An open toothed belt lifts a robot's carriage. Its two ends meet at the carriage, where this part must press them onto an anchor block and hold them.

- The belt is HTD 8M, 25 mm wide, with steel cords.
- The anchor's face is flat and 116 mm long. It reaches 26 mm to one side of the belt's middle and 29 mm to the other, where it ends at the carriage's side plate, which stands 20 mm past the face. Datum: the belt's middle, halfway along the face.
- Eight M6 x 30 screws come through the anchor, which is 20 mm thick. They lie 19 mm to each side of the belt's middle, at -40, -8, 8 and 40 mm along it.
- The belt's back lies on the anchor and keeps the part 2.2 mm off it.
- Peak pull is 1.25 kN on one belt, besides its tension.
- A column stands 23 mm behind the belt's toothed side.
- The joint must open again for a new belt.
- 600 are needed each year.

Friction alone would creep under a load that always hangs, so the part holds the belt by its teeth. It is a 116 x 56 x 10 mm steel plate with 14 milled grooves at 8 mm pitch, seven for each belt end. At the peak each tooth takes 1,250 / 7 = 180 N, plus its share of the tension.

The grooves are 5 mm wide and 3.6 mm deep. They run slightly past both edges of the belt, so its teeth seat over their full width.

The screws go into tapped holes in the plate, so no nuts stand out toward the column. At 10 mm the plate leaves 13 mm there. Its width of 56 mm leaves 1 mm to the carriage's side plate. After the anchor and the belt's back, 7.8 mm of each screw is left in the thread, 1.3 diameters. S235 is enough for that; the plate is zinc plated.

The model, in build123d:

```python
"""Belt clamp. The origin is the middle of its toothed face, 2.2 mm off the anchor's face; x runs along the belt, and z points to the anchor."""

from build123d import *

TOOTH = {3: (2, 1.3), 5: (3, 2.2), 8: (5, 3.6)}  # width and depth of a clamp's groove for an HTD tooth, by pitch


def grid(us, vs):
    return [(u, v) for v in vs for u in us]


BELT_W = 25
CLAMP_L = 116  # holds seven teeth of each end of the belt
CLAMP_PLATE = (56, 10)  # width across the belt, and thickness
CLAMP_SCREWS = grid((-19, 19), (-40, -8, 8, 40))  # across the belt and along it


def rounds(points, d):
    """Round holes in the open sketch."""
    with Locations(*points):
        Circle(d / 2, mode=Mode.SUBTRACT)


def groove_places(length, pitch):
    count = length // pitch
    return [(k - (count - 1) / 2) * pitch for k in range(count)]


def tooth_grooves(length, pitch, y0, y1):
    """The grooves of a belt clamp, for a belt along x."""
    with BuildSketch() as grooves:
        with Locations(*[(x, (y0 + y1) / 2) for x in groove_places(length, pitch)]):
            SlotCenterToCenter(y1 - y0, TOOTH[pitch][0], rotation=90)
    return grooves.sketch


with BuildPart() as clamp:
    with BuildSketch():
        RectangleRounded(CLAMP_L, CLAMP_PLATE[0], 4)
        rounds([(v, u) for u, v in CLAMP_SCREWS], 6)
    extrude(amount=-CLAMP_PLATE[1])
    extrude(tooth_grooves(CLAMP_L, 8, -BELT_W / 2, BELT_W / 2), amount=-TOOTH[8][1], mode=Mode.SUBTRACT)

result = clamp.part
```
